Two of these bearings let a small air cylinder rock through 24° between the ears of a sheet bracket, and at 8,000 clamps a year that makes 16,000. Measured from the ear's inner face, the ear is 1.5 mm thick with a 9.0 mm hole and a rounded end of 6.35 mm radius; the cylinder's round head, 21.8 mm across, begins 6.65 mm inboard, and a 6.3 mm steel stud runs from it through the hole to 2.0 mm outboard, rising from a 6.5 mm spot face in the head. Each bearing takes up to 99 N across its axis, must keep the cylinder centred to about 0.2 mm a side, must not work out of the ear, and gets no oil in service.

With no oiling and a slow rocking motion, oil-filled sintered bronze suits the job, and pressing makes the stepped shape directly.

A 9.04 mm spigot presses into the ear from inside and stands 0.2 mm proud. The 12.7 mm flange matches the ear's rounded end and is 5.5 mm thick, so the 6.35 mm bore is 8.2 mm long in all. Pressure on the stud is only about 99 / (6.3 × 7.6) = 2 MPa between the chamfers.

A nose 1.0 mm long crosses most of the remaining gap and leaves 0.15 mm to the head. It centres the cylinder, and because the head blocks it, the bushing can't back out of its hole. The nose is 8.5 mm across, wider than the 6.5 mm spot face, so it meets the head's outside. Its sides taper by 10° to leave the punch.

The part in CadQuery (millimetres):

```python
"""Trunnion bushing. Pressed into the ear from the inside. The nose on its flange, below z = 0, locates the cylinder sideways, and the head keeps it in the ear."""

import math
import cadquery as cq

SIDE_PLAY = 0.15  # between the nose and the head
BRACKET_WIDTH = 38.1
BRACKET_SHEET = 1.5
EAR_HOLE = 9.0
BUSHING_FLANGE_D, FLANGE_LENGTH, BUSHING_BORE = 12.7, 5.5, 6.35
BUSHING_PROUD = 0.2
PUNCH_LAND = 0.15  # beside the flange's chamfer
THRUST_D, THRUST_DRAFT = 8.5, 10  # the bushing's nose, which meets the head
PRESS = 0.04
HEAD_D = 21.8
LEAD_IN = 0.3


def tan(degrees):
    return math.tan(math.radians(degrees))


EAR_IN = BRACKET_WIDTH / 2 - BRACKET_SHEET
THRUST_LENGTH = EAR_IN - FLANGE_LENGTH - HEAD_D / 2 - SIDE_PLAY

rim = BUSHING_FLANGE_D / 2 - PUNCH_LAND
bore = BUSHING_BORE / 2
barrel = (EAR_HOLE + PRESS) / 2
bottom = -FLANGE_LENGTH - THRUST_LENGTH
top = BRACKET_SHEET + BUSHING_PROUD

bushing = (
    cq.Workplane("XZ")
    .polyline(
        [
            (bore + LEAD_IN, bottom),
            (THRUST_D / 2, bottom),
            (THRUST_D / 2 + THRUST_LENGTH * tan(THRUST_DRAFT), -FLANGE_LENGTH),
            (rim - LEAD_IN, -FLANGE_LENGTH),
            (rim, -FLANGE_LENGTH + LEAD_IN),
            (BUSHING_FLANGE_D / 2, -FLANGE_LENGTH + LEAD_IN),
            (BUSHING_FLANGE_D / 2, 0),
            (barrel, 0),
            (barrel, top - LEAD_IN),
            (barrel - LEAD_IN, top),
            (bore + LEAD_IN, top),
            (bore, top - LEAD_IN),
            (bore, bottom + LEAD_IN),
        ]
    )
    .close()
    .revolve(360, (0, 0, 0), (0, 1, 0))
)

result = bushing
```
